**Distance piece for a bushing clamp, 7,200 a year**

- A flat clamp holds each porcelain high-voltage bushing on a transformer's cover. Four nuts draw the clamp down. This part must stop it once the gasket under the porcelain is squeezed from 6 to 5 mm, and then take the rest of the nut's force.
- Datum: the cover's top face and the axis of one welded M10 stud.
- At the stud's root is a weld collar, 13 mm in diameter and 4 mm high.
- The clamp's underside must come to rest at 23.5 mm. It presses on the porcelain's foot through a cushion 1.5 mm thick. Its stud holes are 11 mm.
- The porcelain's round foot is 110 mm in diameter and reaches from 5 to 22 mm. Its axis is 61.5 mm from the stud's. Metal must not press on its rim.
- Each nut is tightened to 20 Nm.
- It stands outdoors in rain, from -25 to +40 °C.

The height does the work here: 23.5 mm lets the clamp land exactly when the gasket has lost its one millimetre.

S235 tube is faced to that height and parted off, then one side is milled away. The 14 mm bore drops over the 13 mm weld collar, so the end stands flat on the cover. It is also wider than the clamp's 11 mm hole, so none of the upper end lies over that hole.

The stud's axis is only 6.5 mm from the porcelain's rim. A full 18 mm ring would run 2.5 mm into it. Cutting the ring off 5 mm from its axis leaves 1.5 mm of air.

The open section still has about 72 mm². At 20 Nm an M10 nut pulls roughly 20/(0.2 x 0.010) = 10 kN. If the spacer took all of it, the mean stress would be 139 MPa, against a yield of 235. With one side gone, the section's centroid lies 2.8 mm outside the stud's axis, but the load moves outward too, because the clamp also presses the foot, about 14 mm inside that axis. Squeezed by a sixth, the gasket pushes back with roughly 1.5 MPa on 5,000 mm², or 1.9 kN for each nut. The other 8.1 kN then bears on the spacer 1.9 x 14/8.1 = 3.3 mm outside the axis, only 0.5 mm from the centroid. The highest stress is about 8,100/72 + 8,100 x 0.5 x 6.2/1,260 = 132 MPa, and it stays under 235 for any push from 0.7 to 3.4 kN. Zinc plating protects it from rain.

The part in OpenSCAD (millimetres):

```openscad
// HV spacer. The clamp lands on it once the gasket is squeezed by a sixth, and it takes the rest of the nut's 20 Nm. Its open side clears the foot

$fn = 96;
eps = 0.01;

hv_foot_top = 22;
cushion_t = 1.5;
hv_ring_z = hv_foot_top + cushion_t;
hv_spacer_d = 18;
hv_spacer_bore = 14;
hv_spacer_flat = 5;

module ring(outside, bore, height) {
    difference() {
        cylinder(d = outside, h = height);
        translate([0, 0, -eps])
            cylinder(d = bore, h = height + 2 * eps);
    }
}

module spacer() {
    difference() {
        ring(hv_spacer_d, hv_spacer_bore, hv_ring_z);
        translate([-hv_spacer_flat - hv_spacer_d, -hv_spacer_d, -eps])
            cube([hv_spacer_d, 2 * hv_spacer_d, hv_ring_z + 2 * eps]);
    }
}

spacer();
```
